A plastic vane, 4.4 mm thick, swings 180 degrees three times a second each way in a greased chamber, with up to 8 bar on either face, at 0 to 60 °C. Design its seal, 20,000 a year. From the shaft's axis and mid-length, the blade ends at radius 14.5 and ±15.8 mm, and has four 2 mm holes at radius 12.4. The chamber ends at radius 16.8 and ±18 mm, with 2.5 mm corners. The hub's necks, of 7.5 mm radius, run from ±16.8 to ±19.3 mm, into end-wall bores of 9.7 mm radius, where air must not escape along the shaft; end play is 0.1 mm. At each end of the swing a flat stop lies 3.9 mm from the blade's mid-plane, with a 5 mm air notch at mid-length. The seal must cushion that stop against 0.1 J.

One shot of TPU over the vane makes seal and cushion together, with no joint for air to find. Skins of 1.1 mm cover the blade's faces and join through its holes.

Round the edge run two lips, 0.6 mm thick and bent by 0.3 mm. Each leans toward its own chamber, so pressure pushes it on to the wall and drag stays low when there is little air. They follow the rounded corners without a break.

A ring on each neck carries a bead, squeezed by 0.2 mm near the chamber and 0.3 mm at its crest. The crest sits 0.6 mm inside the end wall, well beyond the end play, and a cone leads it in.

Two bumpers on each face, 12.4 × 4 mm, stand clear of the air notch. They are 0.7 mm high and meet the stop 0.1 mm early, which is half a degree at their radius.

The model, in build123d:

```python
"""Vane seal. Polyurethane coat of the blade: two lips round its edge, a sealing ring on each end of the hub, and the end cushions."""

import functools
from math import cos, radians, sin, sqrt, tan
from build123d import *

DRAFT = 1
EDGE_ROUND = 0.6
BORE_R, HUB_R = 16.8, 9.7
CHAMBER_Z, CORNER_R = 18, 2.5
COLLAR_D = 11
BLADE_T, BLADE_ROOT, BLADE_R = 4.4, 0.8, 14.5
SEAL_H = 2.2  # room between the vane and the walls that its seal runs on
RING_L = 2.5  # of the neck at each end of the hub
HUB_Z = CHAMBER_Z + 1.3
BLADE_Z, RING_Z, NECK_R = CHAMBER_Z - SEAL_H, HUB_Z - RING_L, HUB_R - SEAL_H
TRACK_PAST = 1.5  # the hub's running face goes on this far at both ends of the swing, before the mould's seams
KEYING_D, KEYING_PITCH, KEYING_COUNT = 2, 8, 4  # holes that tie the two skins together
SKIN_T, SKIN_EDGE = 1.1, 0.7  # on the blade's faces and on its edge
LIP_X, LIP_T, LIP_ANGLE, LIP_BEND = 2.1, 0.6, 30, 0.3  # each lip leans toward its own chamber, whose air presses it on
STEM_W, STEM_GAP, VEE_GAP = 3, 0.9, 0.6  # the lips' root and the vee between them, from the wall
SQUEEZE = 0.2  # of the narrow beads on the rings
RING_CREST, RING_LEAD = 0.6, 35  # a bead's crest reaches this far into the end wall, beyond the rotor's end play; a cone leads it in
RING_PROUD = 0.1  # more squeeze at the crest, which the air presses away from its bore
BUMPER_L, BUMPER_W, BUMPER_H, BUMPER_R, BUMPER_PITCH = 12.4, 4, 0.7, 12.4, 18.4
LIP_R = sqrt(BORE_R ** 2 - LIP_X ** 2)  # where the lips meet the bore, along the blade


def slope(angle):
    return tan(radians(angle))


def section(*points):
    """Half section about Z from (radius, z) points; a third number rounds that corner."""
    with BuildSketch(Plane.XZ) as half:
        Polygon(*[p[:2] for p in points], align=None)
        for r, z, *corner in points:
            if corner:
                fillet(half.vertices().sort_by_distance((r, z, 0))[0], corner[0])
    return half.sketch


def paddle(near, far, half_length, corner, x=0):
    """An outline in the blade's mid-plane, from near to far along Y, with its far corners rounded."""
    with BuildSketch(Plane.YZ.offset(x)) as outline:
        with Locations(((near + far) / 2, 0)):
            Rectangle(abs(far - near), 2 * half_length)
        fillet(outline.vertices().group_by(Axis.X)[-1 if far > near else 0], corner)
    return outline.sketch


@functools.cache
def make_vane():
    """Hub and blade, moulded round the shaft's knurl."""
    with BuildPart() as vane:
        # Hub: a fixed seal in the chamber runs on its upper half, whose flanks go straight on
        with BuildSketch():
            Circle(HUB_R)
            with Locations((0, -TRACK_PAST / 2)):
                Trapezoid(2 * (HUB_R + TRACK_PAST * slope(DRAFT)), TRACK_PAST, 90 - DRAFT)
        extrude(amount=RING_Z, both=True)
        Cylinder(NECK_R, 2 * HUB_Z)
        extrude(paddle(-NECK_R, -BLADE_R, BLADE_Z, CORNER_R - SEAL_H), amount=BLADE_T / 2, both=True)
        fillet([e for e in vane.edges().filter_by(Axis.Z) if -HUB_R < e.center().Y < -NECK_R], BLADE_ROOT)
        Cylinder(COLLAR_D / 2, 2 * HUB_Z, mode=Mode.SUBTRACT)
        with BuildSketch(Plane.YZ):
            with Locations((-BUMPER_R, 0)), GridLocations(0, KEYING_PITCH, 1, KEYING_COUNT):
                Circle(KEYING_D / 2)
        extrude(amount=BLADE_T, both=True, mode=Mode.SUBTRACT)
    return vane.part


def round_the_blade(*half):
    """A symmetric section, run from ring to ring along the walls that the vane wipes. half: (x, height beyond the wall) points."""
    start = -(NECK_R + HUB_R) / 2
    with BuildPart() as strip:
        with BuildLine(Plane.YZ) as wall:
            FilletPolyline((start, CHAMBER_Z), (-LIP_R, CHAMBER_Z), (-LIP_R, -CHAMBER_Z), (start, -CHAMBER_Z), radius=CORNER_R)
        with BuildSketch(Plane.XZ.offset(-start)):
            Polygon(*[(x, CHAMBER_Z + h) for x, h in (*half, *[(-x, h) for x, h in reversed(half)])], align=None)
        sweep(path=wall.line)
    return strip.part


def lip_line():
    """Half section of the two lips: stem, heel, sealing edge and vee."""
    heel = (LIP_X + LIP_T * sin(radians(LIP_ANGLE)), LIP_BEND - LIP_T * cos(radians(LIP_ANGLE)))
    return [(STEM_W / 2, SKIN_EDGE / 2 - SEAL_H), (STEM_W / 2, -STEM_GAP), heel, (LIP_X, LIP_BEND), (LIP_X - (LIP_BEND + VEE_GAP) / slope(LIP_ANGLE), -VEE_GAP)]


face_x, bead_r, crest_z = BLADE_T / 2 + SKIN_T, HUB_R + SQUEEZE, CHAMBER_Z + RING_CREST
crest_r = bead_r + RING_PROUD
with BuildPart() as seal:
    # Skins and lips
    extrude(paddle(-NECK_R, -BLADE_R - SKIN_EDGE, BLADE_Z + SKIN_EDGE, CORNER_R - SEAL_H + SKIN_EDGE), amount=face_x, both=True)
    add(round_the_blade(*lip_line()))
    # Bumpers, each side of the stop's air notch
    with BuildSketch(Plane.YZ):
        with Locations((-BUMPER_R, 0)), GridLocations(0, BUMPER_PITCH, 1, 2):
            RectangleRounded(BUMPER_W, BUMPER_L, EDGE_ROUND)
    extrude(amount=face_x + BUMPER_H, both=True)
    # Rings, which seal the shaft's two ways out; each bead fills the mouth of its bore, so that no channel runs round the hub
    ring = [(NECK_R, RING_Z), (HUB_R, RING_Z), (bead_r, CHAMBER_Z - SQUEEZE), (crest_r, crest_z),
            (crest_r - (HUB_Z - crest_z) * slope(RING_LEAD), HUB_Z), (NECK_R, HUB_Z)]
    revolve(section(*ring), Axis.Z)
    revolve(section(*[(r, -z) for r, z in reversed(ring)]), Axis.Z)
    add(make_vane(), mode=Mode.SUBTRACT)

result = seal.part
```
